- Carries the eight contact springs of one RJ45 port and closes its housing below the plug and at the rear.
- Datum: port centre, y from the housing's front, z from board top; mm.
- Housing, open to the rear at y 20.6: front channel 8.4 wide, z 0.9 to 1.9, to y 2.8; then a room 9.4 wide under a lip at z 1.9; grooves 11.2 wide, z 0.9 to 1.85, from y 14.6; room height 9.5 behind y 9.8. Above that the rear is open too: 8.4 wide to z 11 from y 12.5 back, then the latch's room, 6.3 wide, to z 12.5.
- Springs, pitch 1.02: feet 1.2 x 0.38, barbed to 1.3, alternately at y 16 and 18.54, pressed in from above. Toes 0.46 wide, from y 3.2 to about 6, near z 1.7; a plug pushes them down.
- The long springs reach z 8.1.
- It must stay put with no added fastener, and insulate.
- Straight-opening moulds only; 960,000 a year.

This piece sets the spring pitch and holds itself in the housing. It is moulded in PA6 V0, tough enough to take barbs and a press fit.

The body is a plate 9.2 wide, from z 0.3 to 1.85, with 0.1 a side in the housing's room. Its ears are 11.28 wide in 11.2 grooves, so they grip by 0.08; 0.4 chamfers lead them in. The nose is 8.3 wide and closes the front under the lip.

Feet stand in slots of 1.2 x 0.38, whose walls the barbs bite by 0.05 each side. With the feet in two rows, 0.84 of plastic remains between neighbouring slots. Each toe has its own 0.56 slit, which keeps the pitch and leaves it free to move down.

A wall 1 thick at its foot rises behind the long springs and shuts the rear. To z 9.2 it would cover the springs, but above it the housing would stay open to z 12.5, a gap 3.3 high. So the wall goes on up in two steps, 8.2 wide to z 10.8 and 6.1 wide to z 12.3, with at least 0.1 free a side and 0.2 above. It only narrows upward. Slots and slits run straight through along the draw, so a two-part mould does it.

CAD program (FreeCAD, mm):

```python
"""Contact insert. It lies in its port's coordinates. Its nose shuts the jack's front under the lip, and its back wall the rear."""

import math

import FreeCAD as App
import Part
from FreeCAD import Vector

DRAFT = 0.5
CHANNEL_W = 8.4
SILL_H = 0.9
SILL_END = 2.8
PINS, PIN_PITCH = 8, 1.02
PIN_XS = [((PINS - 1) / 2 - i) * PIN_PITCH for i in range(PINS)]
STRIP_T = 0.38
WIDE_W = 1.2
SHORT_TAIL_Y = 16
TAIL_ROWS = 2.54
LONG_TAIL_Y = SHORT_TAIL_Y + TAIL_ROWS
INSERT_W, INSERT_REAR, INSERT_BOTTOM, INSERT_TOP, INSERT_PLAY = 9.2, 20.4, 0.3, 1.85, 0.1
SLIT_W, SLIT_FRONT, SLIT_REAR = 0.56, SILL_END + INSERT_PLAY, 6.6
SEAT_W, SEAT_FRONT, EAR_GRIP, EAR_LEAD, BACK_T, BACK_TOP = 11.2, 14.6, 0.08, 0.4, 1, 9.2
BACK_STEPS = [(8.2, 10.8), (6.1, 12.3)]  # width and top of the back wall's narrower steps, up into the latch's room


def tail_at(pin):
    """Where the tail of a port's pin (1 to 8) stands."""
    return PIN_XS[pin - 1], SHORT_TAIL_Y if pin % 2 else LONG_TAIL_Y


def drafted_wall(width, top):
    """A piece of the back wall, from the plate up, with draft on its four sides."""
    height = top - INSERT_TOP
    inset = height * math.tan(math.radians(DRAFT))
    # a wedge narrows along Y, so it is made lying down and then stood up
    wall = Part.makeWedge(
        -width / 2, 0, -BACK_T, -BACK_T + inset, -width / 2 + inset,
        width / 2, height, 0, -inset, width / 2 - inset,
    )
    wall.rotate(Vector(0, 0, 0), Vector(1, 0, 0), 90)
    wall.translate(Vector(0, INSERT_REAR - BACK_T, INSERT_TOP))
    return wall


plate = Part.makeBox(
    INSERT_W, INSERT_REAR - SLIT_FRONT, INSERT_TOP - INSERT_BOTTOM,
    Vector(-INSERT_W / 2, SLIT_FRONT, INSERT_BOTTOM),
)
ears = Part.makeBox(
    SEAT_W + EAR_GRIP, INSERT_REAR - SEAT_FRONT, INSERT_TOP - SILL_H,
    Vector(-(SEAT_W + EAR_GRIP) / 2, SEAT_FRONT, SILL_H),
)
front_uprights = [
    e for e in ears.Edges
    if all(abs(v.Y - SEAT_FRONT) < 1e-6 for v in e.Vertexes)
    and abs(e.Vertexes[0].Z - e.Vertexes[1].Z) > 1e-6
]
ears = ears.makeChamfer(EAR_LEAD, front_uprights)
nose = Part.makeBox(
    CHANNEL_W - INSERT_PLAY, SILL_END, INSERT_TOP - SILL_H,
    Vector(-(CHANNEL_W - INSERT_PLAY) / 2, INSERT_PLAY, SILL_H),
)
back = drafted_wall(INSERT_W, BACK_TOP)
for width, top in BACK_STEPS:  # each starts on the plate, so that the draft runs on without a ledge
    back = back.fuse(drafted_wall(width, top))
back = back.removeSplitter()

# each spring has a slot for its barbs and a slit for its toe
slots = []
for pin in range(PINS):
    x, y = tail_at(pin + 1)
    slots.append(Part.makeBox(WIDE_W, STRIP_T, INSERT_TOP, Vector(x - WIDE_W / 2, y - STRIP_T / 2, 0)))
slits = [
    Part.makeBox(SLIT_W, SLIT_REAR - SLIT_FRONT, INSERT_TOP, Vector(x - SLIT_W / 2, SLIT_FRONT, 0))
    for x in PIN_XS
]

result = plate.fuse(ears).fuse(nose).fuse(back).removeSplitter()
result = result.cut(slots + slits).removeSplitter()
Part.show(result)
```
